A removable griddle plate stands on four pins. The front two must also stop it from lifting when the hood is thrown open; this is one of those. Datum: the plate's underside, on the pin's axis.

- Top: fixed for good to the 3 mm mild-steel plate, without holes in it.
- Seat: a 1 mm coated sheet, 30 mm below the plate. Its flat part reaches only 8 mm from the axis on the outer side.
- Keyhole in the seat: an 11.6 mm eye, then a slot 7.4 mm wide. The plate slides 11 mm to lock.
- Heat moves the pin 0.9 mm sideways in the slot.
- Load: 130 N down, about 15 N up.
- The rear pins stand 251 mm behind. A plate that has missed its keyholes must look plainly wrong.
- Up to 300 °C at the plate; 200,000 a year.

Two diameters follow from the keyhole. The neck is 5 mm, which leaves 1.2 mm a side in the 7.4 mm slot for 0.9 mm of heat growth. The tip is 10 mm: it drops through the 11.6 mm eye and hooks under the slot's edges. The neck is 2.5 mm long, so it slides easily over the coated 1 mm sheet.

The body is 16 mm across for a firm weld, stepping down to 13 mm for the last 3 mm. With the pin 1.2 mm off centre, that shoulder reaches 7.7 mm and stays on the flat of the seat.

Neck and tip together are 16 mm long, with a tapered lead-in. If it misses the eye, the front stands 16 mm high over 251 mm, about 3.6°, which is easy to see.

Weldable C10C steel is cold headed to shape; the neck is then grooved on a lathe, because heading can't form it.

The model, in CadQuery:

```python
"""Lock pin."""

import cadquery as cq

PIN_D = 16
PIN_H = 30
PIN_STEP_D = 13
PIN_STEP = 3
NECK_D = 5
NECK_L = 2.5
LOCK_TIP = (10, 16, 3)


def turned(*profile):
    """A solid of revolution about z, from (radius, z) corners."""
    return cq.Workplane("XZ").polyline(profile).close().revolve(360, (0, 0, 0), (0, 1, 0))


def pin_profile(d, tip, lead):
    return [(0, 0), (PIN_D / 2 - 0.4, 0), (PIN_D / 2, -0.4), (PIN_D / 2, PIN_STEP - PIN_H), (PIN_STEP_D / 2, PIN_STEP - PIN_H - 0.6), (PIN_STEP_D / 2, -PIN_H),
            (d / 2, -PIN_H), (d / 2, lead - PIN_H - tip), (d / 2 - 0.6 * lead, -PIN_H - tip), (0, -PIN_H - tip)]


neck = (
    cq.Workplane("XY", origin=(0, 0, -PIN_H))
    .circle(PIN_D / 2)
    .circle(NECK_D / 2)
    .extrude(-NECK_L)
)
pin = turned(*pin_profile(*LOCK_TIP)).cut(neck)

result = pin
```
